I need the backbone of an indoor linear axis, 120 a year. Take x from its middle, y from its near end, z from its underside. Seats, pads and brackets become one frame with it. The seats, 10 mm thick, reach from x=−135 to 132 and carry 4000 mm rails with 6 mm spare at each end. M8 threads are cut through them later: x=±115, every 80 from y=60; x=53, every 125 from 82.5. 8 mm dowels stand at x=53, y=55 and 930, repeating every 1000, and mustn't drop through. Pads below take M12 at x=±90, every 400 from 200. Lugs inside take M8 from below, x=±75, 18 from each end. M5 threads in the right wall, y/z: 60/70, 30/27, 90/27, 147.5/38, 169.5/38, 236.5/38, 258.5/38, 3953.5/38, 3975.5/38; also z=27, every 500 from 560 to 3560. The moving load is 3.6 kN.

Everything joins into one frame, so I take a tube that welds well: S235, 300 × 100 × 6 mm, sawn to 4012 mm for the rails and their two gaps. Its 12 mm corners leave 276 mm of flat top, and the seats span 267.

Between pads 400 mm apart, 3.6 kN bends it by FL³/48EI = 0.003 mm (I = 8.4 × 10⁶ mm⁴), so bending between the pads doesn't call for a thicker wall.

The holes are drilled in a jig. Under each M8 thread there is a 13 mm hole, so that the tap can run through. Under each dowel the hole is only 6 mm, with a countersink opening to 13: the reamer's tip has room, but an 8 mm dowel can't fall through. The M12 screws get 18 mm holes for their tips, and the end lugs' screws 9 mm. The right wall is tapped M5 directly, with 6 mm of thread.

CAD program (build123d, mm):

```python
"""Base beam."""

from build123d import *

RAIL_L, RAIL_END_GAP = 4000, 6  # one whole rail lies between the end plates
BEAM_L, BEAM_W, BEAM_H, BEAM_R = RAIL_L + 2 * RAIL_END_GAP, 300, 100, 12
BEAM_WALL = 6
PAD_T = 15
PAD_HOLES_APART = 180
PAD_PITCH = 400
PAD_YS = range(PAD_PITCH // 2, BEAM_L, PAD_PITCH)
PAD_RELIEF_D = 18  # in the beam, over each M12: room for the tap and the screw's tip
END_LUG_SCREWS = [(-75, 18), (75, 18)]
TOOL_RELIEF_D, DOWEL_VENT_D = 13, 6  # in the beam: room for taps and reamer, but no way through for the dowels
GAUGE = 230
RAIL_XS = (-GAUGE / 2, GAUGE / 2)
RAIL_HOLE_YS = range(60, BEAM_L, 80)
RACK_L = 1000
END_RACK_L = 960
RACK_BACK_X, RACK_START = 62, 20
RACK_YS = range(RACK_START, BEAM_L - END_RACK_L, RACK_L)
RACK_HOLE_IN = 9
RACK_HOLE_YS = [62.5 + 125 * k for k in range(8)]
RACK_DOWEL_YS = (35, 910)
RACK_HOLE_X = RACK_BACK_X - RACK_HOLE_IN
CARRIAGE_Y, TRAVEL = 720, (-670, 2580)
LIMIT_PAST = 3
SENSOR_Z = 53
SENSOR_T = 7
HOME_AHEAD = 20
SENSOR_SLOT_YS = (20, 42)
FLAG_YS = (176, 597)
FLAG_L = 60
NEAR_LIMIT_Y, FAR_LIMIT_Y = (CARRIAGE_Y + end + y + way * (FLAG_L / 2 + LIMIT_PAST) for end, y, way in zip(TRAVEL, FLAG_YS, (-1, 1)))
SENSOR_YS, SENSOR_WAYS = (NEAR_LIMIT_Y, NEAR_LIMIT_Y + HOME_AHEAD, FAR_LIMIT_Y), (-1, 1, 1)  # near limit, home, far limit, and the side of each bracket
BOX_Y = 60
BOX_Z = 42
BOX_SCREW_YS = (-30, 30)
LEAD_CLIP_YS = range(560, 3700, 500)
LEAD_CLIP_Z = 42
EARTH_Y = 60
EARTH_Z = 85
CLEARANCE = {3: 3.4, 5: 5.5, 6: 6.6, 8: 9, 10: 11}
CUT = Mode.SUBTRACT
RAIL_SCREWS = [(x, y) for x in RAIL_XS for y in RAIL_HOLE_YS]
RACK_SCREWS = [(RACK_HOLE_X, start + y) for start in RACK_YS for y in RACK_HOLE_YS]
RACK_DOWELS = [(RACK_HOLE_X, start + y) for start in RACK_YS for y in RACK_DOWEL_YS]
PAD_HOLES = [(side * PAD_HOLES_APART / 2, y) for y in PAD_YS for side in (-1, 1)]
END_PLATE_HOLES = [(x, end) for x, y in END_LUG_SCREWS for end in (y, BEAM_L - y)]
SENSOR_BRACKET_SCREWS = [(y + way * (SENSOR_T / 2 + slot), SENSOR_Z) for y, way in zip(SENSOR_YS, SENSOR_WAYS) for slot in SENSOR_SLOT_YS]
BOX_SCREWS = [(BOX_Y + y, BOX_Z) for y in BOX_SCREW_YS]
WALL_SCREWS = [(EARTH_Y, EARTH_Z), *BOX_SCREWS, *SENSOR_BRACKET_SCREWS, *((y, LEAD_CLIP_Z) for y in LEAD_CLIP_YS)]

with BuildPart() as beam:
    with BuildSketch(Plane.XZ):
        with Locations((0, BEAM_H / 2)):
            RectangleRounded(BEAM_W, BEAM_H, BEAM_R)
            RectangleRounded(BEAM_W - 2 * BEAM_WALL, BEAM_H - 2 * BEAM_WALL, BEAM_R - BEAM_WALL, mode=CUT)
    extrude(amount=-BEAM_L)
    with Locations(*((x, y, BEAM_H) for x, y in RAIL_SCREWS + RACK_SCREWS)):
        Hole(TOOL_RELIEF_D / 2, 2 * BEAM_WALL)
    with Locations(*((x, y, BEAM_H) for x, y in RACK_DOWELS)):
        CounterSinkHole(DOWEL_VENT_D / 2, TOOL_RELIEF_D / 2, 2 * BEAM_WALL, counter_sink_angle=90)
    for d, holes in ((PAD_RELIEF_D, PAD_HOLES), (CLEARANCE[8], END_PLATE_HOLES)):
        with Locations(*(Pos(x, y) * Rot(180, 0, 0) for x, y in holes)):
            Hole(d / 2, 2 * BEAM_WALL)
    with Locations(*(Pos(BEAM_W / 2, y, z - PAD_T) * Rot(0, 90, 0) for y, z in WALL_SCREWS)):  # M5
        Hole(5 / 2, 2 * BEAM_WALL)

result = beam.part
```
